- Job: lines the rigid shell that holds the calf in a powered ankle brace.
- Datum: mid-height of the shell.
- Shell: 70 mm high and 138 mm wide inside. From its front edge on the upright's side it runs 28 mm flat, turns 90° at 60 mm inside radius, runs 18 mm across the back, turns again, and ends after 18 mm.
- Inside the shell four nuts stand 2 mm proud, and two rivet heads slightly less.
- The calf is up to 110 mm across, in trousers.
- Load: up to 234 N against the back of the calf, at every step.
- The shell's edges must not touch the leg.
- Sweat, and regular wiping.
- Quantity: 30 a year.

Spread over the back of a 110 mm calf, 234 N is a mild pressure: 234 / (110 x 70) = 0.030 MPa. A firm closed-cell foam such as EVA can carry that, and doesn't soak up sweat. What would hurt are the nuts and the shell's edges.

At 6 mm the pad keeps 4 mm of foam over each nut, so it needs no cut-outs. It still leaves 126 mm between its faces for a 110 mm calf.

It is 77 mm high, 7 mm more than the shell, and its middle sits 2 mm above the shell's, so foam stands proud at both edges: 5.5 mm at the top and 1.5 mm at the bottom. Its length follows the shell from edge to edge, with bends of 54 mm inside radius.

The blank is a plain rectangle with 2.5 mm corners, cut from sheet and set to the shell's curve. It is bonded in place and can be replaced when worn.

The part in build123d (millimetres):

```python
"""Upper calf pad. Z points up the leg; z = 0 is the pad's own mid-height, 2 mm above the shell's."""

from math import copysign, degrees, radians
from typing import NamedTuple
from build123d import *

DOWN = (Align.CENTER, Align.CENTER, Align.MAX)


class Holes(NamedTuple):
    """A pattern of like holes. Each place is a mouth, with its -Z pointing into the piece."""
    places: list
    d: float
    depth: float
    tap: float = 0
    thread: float = 0
    sink: float = 0
    counterbore: tuple = ()
    reamed: bool = False
    pointed: bool = False  # it ends in the drill's cone


CORNER_R = 2.5
UPPER_CLAMPS = (300, 323)
PAD_T = 6
CUFF_FRONT = 15
CUFF_REAR = 13
PAD_PROUD = 7


class Cuff(NamedTuple):
    height: float          # middle, from the ankle axis
    carrier_y: tuple
    carrier_t: float
    clamps: tuple
    bolts: tuple           # from the ankle axis
    shell_r: float         # outside, at both rear corners
    shell_h: float
    shell_t: float
    back_flat: float       # widens the shell
    medial: float          # how far forward the shell reaches on the far side
    flap_r: float          # outside
    flap_h: float
    flap_drop: float
    flap_angle: float
    flap_corner: float
    strap_w: float
    fold_angle: float
    front_flat: float
    tongue: tuple          # the anchor's foot: angle of its tip, width there, angle of its rivets
    shin: tuple            # the shin pad: height, rise, angle to each side


UPPER_CUFF = Cuff(306, (278, 334), 8, UPPER_CLAMPS, (285, 327), 63, 70, 3, 18, 5, 58, 72, 3, 55, 9, 30, 50, 36, (8, 20, 21), (44, 2, 28))


def drill(*patterns):
    """Cuts patterns of holes into the piece that is being built."""
    for holes in patterns:
        with Locations(*holes.places):
            Cylinder(holes.d / 2, holes.depth, align=DOWN, mode=Mode.SUBTRACT)
            if holes.tap:
                Cylinder(holes.tap / 2, holes.thread, align=DOWN, mode=Mode.SUBTRACT)
            if holes.sink:
                Cone(holes.d / 2, holes.sink / 2, (holes.sink - holes.d) / 2, align=DOWN, mode=Mode.SUBTRACT)
            if holes.counterbore:
                Cylinder(holes.counterbore[0] / 2, holes.counterbore[1], align=DOWN, mode=Mode.SUBTRACT)
            if holes.pointed:
                with Locations((0, 0, -holes.depth)):
                    Cone(0, holes.d / 2, 0.3 * holes.d, align=DOWN, mode=Mode.SUBTRACT)


class Strip(NamedTuple):
    """Sheet that is bent about Z. Its path follows the middle of the sheet: a flat is a length, a bend is (angle to the left, inside radius)."""
    start: tuple
    heading: float
    thickness: float
    width: float
    path: list
    holes: list = []       # distance along the path, height, diameter
    corner: float = 0
    tab: tuple = ()        # the start of its path, and by how much that is cut down from above

    def length(self, step):
        return radians(abs(step[0])) * (step[1] + self.thickness / 2) if isinstance(step, tuple) else step

    def station(self, steps, part=0):
        """The distance along the path to the end of so many steps, and a part of the next."""
        return sum(map(self.length, self.path[:steps])) + (part and part * self.length(self.path[steps]))

    def at(self, distance):
        """The place that far along the path: X runs on, Y points to the left."""
        place = Pos(*self.start) * Rot(0, 0, self.heading)
        for step in self.path:
            run = max(min(distance, self.length(step)), 0)
            if isinstance(step, tuple):
                radius = copysign(step[1] + self.thickness / 2, step[0])
                place = place * Pos(0, radius) * Rot(0, 0, degrees(run / radius)) * Pos(0, -radius)
            else:
                place = place * Pos(run, 0)
            distance -= run
        return place

    def mouths(self, side, holes=None):
        """The mouths of its holes on the left (1) or right (-1) face."""
        return [self.at(s) * Pos(0, side * self.thickness / 2, z) * Rot(-90 * side, 0, 0) for s, z, _ in holes or self.holes]


def make_strip(strip):
    def edge(side, steps, part=0):
        return (strip.at(strip.station(steps, part)) * Pos(0, side * strip.thickness / 2)).position

    count = len(strip.path)
    with BuildPart() as piece:
        with BuildSketch():
            with BuildLine():
                for side in (1, -1):
                    for k, step in enumerate(strip.path):
                        if isinstance(step, tuple):
                            ThreePointArc(edge(side, k), edge(side, k, 0.5), edge(side, k + 1))
                        else:
                            Line(edge(side, k), edge(side, k + 1))
                for k in (0, count):
                    Line(edge(1, k), edge(-1, k))
            make_face()
        extrude(amount=strip.width / 2, both=True)
        ends = [strip.at(strip.station(k)) * Pos(0, 0, side * strip.width / 2) for k in (0, count) for side in (1, -1)]
        if strip.tab:
            path, drop = strip.tab
            add(Pos(0, 0, strip.width / 2) * make_strip(Strip(strip.start, strip.heading, strip.thickness, 2 * drop, path)), mode=Mode.SUBTRACT)
            ends = [ends[0] * Pos(0, 0, -drop), strip.at(sum(map(strip.length, path))) * Pos(0, 0, strip.width / 2), *ends[1:]]
        if strip.corner:
            fillet([piece.edges().sort_by_distance(end.position)[0] for end in ends], strip.corner)
        for mouth, (_, _, d) in zip(strip.mouths(1), strip.holes):
            drill(Holes([mouth * Pos(0, 0, 1)], d, strip.thickness + 2))
    return piece.part


def round_calf(cuff, inset):
    """The path of the shell, or of what lines it."""
    bend = (-90, cuff.shell_r - inset)
    return [CUFF_FRONT + CUFF_REAR, bend, cuff.back_flat, bend, CUFF_REAR + cuff.medial]


def pad_strip(cuff):
    inset = cuff.shell_t + PAD_T
    return Strip((CUFF_FRONT, inset - cuff.shell_r - PAD_T / 2), 180, PAD_T, cuff.shell_h + PAD_PROUD, round_calf(cuff, inset), corner=CORNER_R)


strip = pad_strip(UPPER_CUFF)

def edge(side, steps, part=0):
    return (strip.at(strip.station(steps, part)) * Pos(0, side * strip.thickness / 2)).position

count = len(strip.path)
with BuildPart() as piece:
    with BuildSketch():
        with BuildLine():
            for side in (1, -1):
                for k, step in enumerate(strip.path):
                    if isinstance(step, tuple):
                        ThreePointArc(edge(side, k), edge(side, k, 0.5), edge(side, k + 1))
                    else:
                        Line(edge(side, k), edge(side, k + 1))
            for k in (0, count):
                Line(edge(1, k), edge(-1, k))
        make_face()
    extrude(amount=strip.width / 2, both=True)
    ends = [strip.at(strip.station(k)) * Pos(0, 0, side * strip.width / 2) for k in (0, count) for side in (1, -1)]
    if strip.tab:
        path, drop = strip.tab
        add(Pos(0, 0, strip.width / 2) * make_strip(Strip(strip.start, strip.heading, strip.thickness, 2 * drop, path)), mode=Mode.SUBTRACT)
        ends = [ends[0] * Pos(0, 0, -drop), strip.at(sum(map(strip.length, path))) * Pos(0, 0, strip.width / 2), *ends[1:]]
    if strip.corner:
        fillet([piece.edges().sort_by_distance(end.position)[0] for end in ends], strip.corner)
    for mouth, (_, _, d) in zip(strip.mouths(1), strip.holes):
        drill(Holes([mouth * Pos(0, 0, 1)], d, strip.thickness + 2))

result = piece.part
```
